We need 300 end closures a year for ground stainless tubes on a bench stand, three to a stand. Each tube is 50 mm outside with a 3 mm wall. Its end is bored to 45 mm for a depth of 13 mm, with a 0.5 mm lead-in, which leaves 2.5 mm of wall there. The closure keeps dust out and covers the cut edge.

On the upright tube it has a second job. A clamp with a 50.1 mm bore and a 0.5 mm chamfer at its mouth slides on that tube, and the closure must stop it from being pushed off the top by hand; allow 300 N. It is never removed in service. Dry indoor use, in plain sight.

The cap has to hold 300 N without visible fixings, so I press it in. It is turned from 6061 bar and anodised.

The spigot is 45.08 mm in a 45 mm bore. If it were solid, most of that 0.08 mm would go into the steel: about 0.15% strain, near 290 MPa, beyond what 304 takes without yielding. So I bore the spigot to 40 mm. Its 2.5 mm wall then gives way together with the tube's, and both stay near 100 MPa. The contact pressure is about 10 MPa over 10.5 mm of length, which at a friction of 0.15 holds some 2 kN.

The spigot is 12 mm long in a 13 mm bore, so the head seats on the tube's end first. A 1 mm taper starts it straight. The head is 53 mm across, wider than the clamp's 51.1 mm mouth, so the clamp stops against it. It is 8 mm thick with a 2 mm chamfer for the hand.

The part in CadQuery (millimetres):

```python
"""Tube cap. Its spigot is hollow, so that it shares the strain of the press fit with the tube."""

import cadquery as cq

CAP_D, CAP_T, CAP_SPIGOT, CAP_SEAT, CAP_GRIP = 53, 8, 12, 45, 0.08
CAP_BORE, CAP_DRILL = 40, 16


def turned(profile):
    """Revolves (diameter, height) pairs about the Z axis."""
    return (
        cq.Workplane("XZ")
        .polyline([(d / 2, h) for d, h in profile])
        .close()
        .revolve(360, (0, 0, 0), (0, 1, 0))
    )


CAP_FIT = CAP_SEAT + CAP_GRIP
CAP_INSIDE = [(0, 0.3 * CAP_DRILL), (CAP_DRILL, 0), (CAP_BORE, 0), (CAP_BORE, -CAP_SPIGOT)]
CAP_OUTSIDE = [(CAP_FIT - 2, -CAP_SPIGOT), (CAP_FIT, 1 - CAP_SPIGOT), (CAP_FIT, 0), (CAP_D, 0), (CAP_D, CAP_T - 2), (CAP_D - 4, CAP_T), (0, CAP_T)]

result = turned(CAP_INSIDE + CAP_OUTSIDE)
```
